- Front half of a plug-in test module's case, used for both optical and blank modules. Two per instrument: 8,000 a year.
- Datum: bay centre on the instrument's back; y up, z into the instrument.
- Bay window: 54.6 x 13.6 mm, 14 mm deep, centred on (0, -49), with a groove 3.6 mm wide and 2.1 mm deep in its lower edge at x = 12.
- Socket behind it: 48 x 7.4 mm, mouth at z = 17.4. A loose card, 43 x 1.6 mm with 48.6 mm ears, plugs in and must find its own centre.
- M4 threads in the instrument: (-38, -49) and (30, 40).
- Circuit board face at z = -9, screws at (±25, -38), (-42, 25), (33, 25), (0, -31.5), (0, 16.5).
- Lid joint at z = -31, with 2.9 mm tapping screws at (±54, -60) and (±54, 38).
- Optical port through the top wall: 12 mm thread at x = -29, z = -19, with 3 mm locating pegs 10.5 mm to each side.
- Neighbouring module 130 mm away, centre to centre.
- Rubber guards, 2.5 mm thick in front, cover both sides.

Many bosses and one exact nose in a single piece, 8,000 times a year, call for injection moulding in flame-retardant PC-ABS, with 2.2 mm walls.

The nose is 54 x 13 mm, 0.3 mm clear of the window on each side, and reaches z = 25 with a bevelled end. A rib on its lower side fits the groove, so the module enters one way only. The nose's open end passes over the socket.

A 2 mm web inside has a slot of 44 x 2.6 mm. The card floats 0.5 mm each way in it, more than the nose's own play, and its ears catch behind the web when the module is pulled.

The front wall stands back at z = -2.5 to leave room for the guards. Runners and two round pads reach z = 0 and stop the module on the instrument. Ribs 0.8 mm high hold the guards.

A slide forms the port's 12.1 mm hole and the blind peg holes. They are in every base, so one mould serves both kinds of module.

The model, in CadQuery:

```python
"""Module base."""

import math
import cadquery as cq

LAP = 1.5
BEVEL = 10
DRAFT = 1
PIN_DRAFT = 0.5
PILOT = 2.3
BOSS = 6
SMALL_PILOT = 1.7
PCB_T = 1.6
SOCKET = (48, 7.4, 11)
MODULE_W = 120
MODULE_Y = (-70, 48)
MODULE_WALL = 2.2
MODULE_SEAM = -31
SKIN = 2.5  # of the module's bumpers, over its front and back
MODULE_FLOOR = -SKIN - MODULE_WALL
RAIL_HOOK_AT = (53, -8)
RAIL_HOOK = (2, 64, 0.8)
LID_SCREWS = [(x, y) for x in (-54, 54) for y in (-60, 38)]
NOSE = (54, 13)
NOSE_Y = -49
NOSE_TOP = 25
NOSE_WALL = 1.8
NOSE_KEY, NOSE_KEY_AT = (2.4, 4), (12, NOSE_Y - NOSE[1] / 2)  # a rib that lets a module in one way only
WEB_Z, WEB_T, FLOAT = 13, 2, 0.5  # a slotted web in the nose guides the riser, which floats in it
CAPTIVE_SCREWS = [(-38, NOSE_Y), (30, 40)]
CAPTIVE_D = 4
OTDR_Z = -9
OTDR_SCREWS = [(-42, 25), (33, 25), (-25, -38), (25, -38)]
RISER_W = 43
TRAY_AT = (0, -7.5)
TRAY_POSTS = [(0, -24), (0, 24)]
TRAY_SCREWS = [(TRAY_AT[0] + x, TRAY_AT[1] + y) for x, y in TRAY_POSTS]
PORT_X = -29
PORT_Z = -19
PORT_HOLE = 12.1
SEAT_PEG = (3, 1)
SEAT_PEGS = [(-10.5, 0), (10.5, 0)]


def block(size, z0, z1, spots=((0, 0),), r=1.0, draft=DRAFT):
    """Rectangular pads or pockets."""
    plan = cq.Sketch().rect(*size[:2])
    if r:
        plan = plan.vertices().fillet(r)
    pad = cq.Workplane(origin=(0, 0, z0)).placeSketch(plan).extrude(z1 - z0, taper=draft).val()
    return cq.Workplane().pushPoints(spots).eachpoint(lambda at: pad.moved(at))


def post(d, z0, z1, spots=((0, 0),), draft=PIN_DRAFT):
    """Round bosses or cored holes."""
    return cq.Workplane(origin=(0, 0, z0)).pushPoints(spots).circle(d / 2).extrude(z1 - z0, taper=draft)


def both_sides(spots):
    return [(side * x, y) for side in (-1, 1) for x, y in spots]


MODULE_H, MODULE_AT = MODULE_Y[1] - MODULE_Y[0], (0, sum(MODULE_Y) / 2)
PORT_Y = MODULE_Y[1] - (PORT_Z - MODULE_SEAM) * math.tan(math.radians(DRAFT))


def module_half(z, inset=0.0):
    """The case from its seam to z."""
    return block((MODULE_W - 2 * inset, MODULE_H - 2 * inset), MODULE_SEAM, z, [MODULE_AT], r=5 - inset)


def nose_room():
    """Behind the web, and its slot."""
    room = block((NOSE[0] - 2 * NOSE_WALL, NOSE[1] - 2 * NOSE_WALL), MODULE_FLOOR, WEB_Z, [(0, NOSE_Y)], r=0.6, draft=PIN_DRAFT)
    slot = block((RISER_W + 2 * FLOAT, PCB_T + 2 * FLOAT), WEB_Z, WEB_Z + WEB_T, [(0, NOSE_Y)], r=0.3, draft=0)
    return room, slot


def port_holes():
    """For the bulkhead, and blind for the pegs of the cap's seat."""
    outside = cq.Workplane("XZ", origin=(PORT_X, MODULE_Y[1] + 30, PORT_Z))
    port = outside.circle(PORT_HOLE / 2).extrude(30 + 4)
    pegs = (
        outside.pushPoints(SEAT_PEGS)
        .circle((SEAT_PEG[0] + 0.1) / 2)
        .extrude(MODULE_Y[1] + 30 - (PORT_Y - SEAT_PEG[1] - 0.1))
    )
    return port, pegs


base = module_half(-SKIN).faces(">Z").edges().fillet(2)
base = (
    base.union(block(RAIL_HOOK, -SKIN, RAIL_HOOK[2] - SKIN, both_sides([RAIL_HOOK_AT]), r=0.8, draft=BEVEL))
    .union(block((1.6, MODULE_H - 10), -SKIN, 0, both_sides([(46, MODULE_AT[1])]), r=0.6))  # runners that stop on the bay floor
    .union(post(9, -SKIN, 0, CAPTIVE_SCREWS))
    .union(block(NOSE, -SKIN, NOSE_TOP - 1, [(0, NOSE_Y)], r=2, draft=PIN_DRAFT))
    .union(block((NOSE[0] - 0.46, NOSE[1] - 0.46), NOSE_TOP - 1, NOSE_TOP, [(0, NOSE_Y)], r=1.8, draft=35))
    .union(block(NOSE_KEY, -SKIN, NOSE_TOP - 1.5, [NOSE_KEY_AT], r=0.8, draft=PIN_DRAFT))
    .cut(module_half(MODULE_FLOOR, MODULE_WALL))
    .union(post(11.4, MODULE_FLOOR, MODULE_SEAM, CAPTIVE_SCREWS))
    .union(block((9, 4), MODULE_FLOOR, MODULE_SEAM, [(CAPTIVE_SCREWS[1][0], MODULE_Y[1] - 3.5)], r=0, draft=PIN_DRAFT))  # ties the upper boss to the wall
    .union(post(BOSS - 1, MODULE_FLOOR, OTDR_Z, OTDR_SCREWS + TRAY_SCREWS))
    .union(block((7.5, BOSS + 0.5), MODULE_FLOOR, MODULE_SEAM, [(math.copysign(abs(x) + 0.7, x), y) for x, y in LID_SCREWS], r=2.5, draft=PIN_DRAFT))
)

# the rebate of the lapped seam
rebate = module_half(MODULE_SEAM + LAP + 0.2, MODULE_WALL / 2 - 0.1).cut(
    module_half(MODULE_SEAM + LAP + 0.2, MODULE_WALL + 0.2)
)

base = (
    base.cut(rebate)
    .cut(post(8, MODULE_SEAM, MODULE_FLOOR, CAPTIVE_SCREWS))
    .cut(post(CAPTIVE_D + 0.7, MODULE_FLOOR, 0, CAPTIVE_SCREWS))
    .cut(post(SMALL_PILOT, OTDR_Z, -SKIN - 1, OTDR_SCREWS + TRAY_SCREWS))
    .cut(post(PILOT, MODULE_SEAM, MODULE_SEAM + 9, LID_SCREWS))
    .cut(post(3.6, -SKIN, MODULE_SEAM + 11, LID_SCREWS))  # cores out the bosses, under the bumpers
)
for room in nose_room():
    base = base.cut(room)
base = base.cut(
    block((SOCKET[0] + 1.9, SOCKET[1] + 1.5), NOSE_TOP, WEB_Z + WEB_T, [(0, NOSE_Y)], r=0.6, draft=PIN_DRAFT)
)  # goes over the bay's socket
for hole in port_holes():
    base = base.cut(hole)

result = base
```
